Background: inside a gripper's exhaust cap, air jets would otherwise shoot straight at the outlet holes. This part stops them and muffles the sound.

Heights count from the cap's underside, sideways positions from its middle.

- The room is 75.7 mm wide and 34.7 mm high here, starting at height 3.1. Up to 13 mm of its length is free, counted from the end wall.
- Three jets, each from a 9.6 mm mouth, arrive at height 13, at 0 and ±21.5.
- Two screw tubes, 12.2 mm across, run through the room at height 29, ±12.75.
- The outlets behind, three 9 mm holes in the end wall at height 19.4, at 0 and ±25.5, have 191 mm² in all. The way past this part must be clearly larger.
- It is glued in and must stay upright in the air stream.
- Dry air with carton dust; one per gripper.

The jets need a soft wall in front of them, and the air needs a detour. Open-cell foam 6 mm thick gives the wall. It is 19 mm high in the middle, so it covers the jets from about height 3 to 22.

Above that a notch 54 mm wide leaves the way out. It clears the screw tubes by just under 1 mm, and beside them some 600 mm² stays open, three times the outlets' area. Ears 11 mm wide rise at both sides to the roof and keep the piece upright. It is glued in with 7 mm free between it and the end wall, where some 530 mm² leads down to the outlets; against the wall it would cover most of them.

The outline of 76 x 35 mm is 0.3 mm larger than the room each way, so the foam sits lightly squeezed while the glue sets. A steel-rule die cuts it from sheet in one stroke; the corners have 2.5 mm radii.

CAD program (CadQuery, mm):

```python
"""Silencer baffle, drawn flat: x runs across the cap, y up from the piece's lower edge, which stands at height 3.1, and z along the jets."""

import cadquery as cq

EDGE_R = 5
HOUSING_W = 82
HOUSING_H = 41
CAP_WALL = 2.5
BAFFLE_T = 6
BAFFLE_H = 19
BAFFLE_EAR = 11

width = HOUSING_W - 2 * CAP_WALL - 1
notch = (
    cq.Workplane("XY", origin=(0, BAFFLE_H, 0))
    .box(width - 2 * BAFFLE_EAR, HOUSING_H, BAFFLE_T, centered=(True, False, False))
)
baffle = (
    cq.Workplane("XY")
    .box(width, HOUSING_H - 2 * CAP_WALL - 1, BAFFLE_T, centered=(True, False, False))
    .cut(notch)
    .edges("|Z")
    .fillet(EDGE_R - CAP_WALL)
)

result = baffle
```
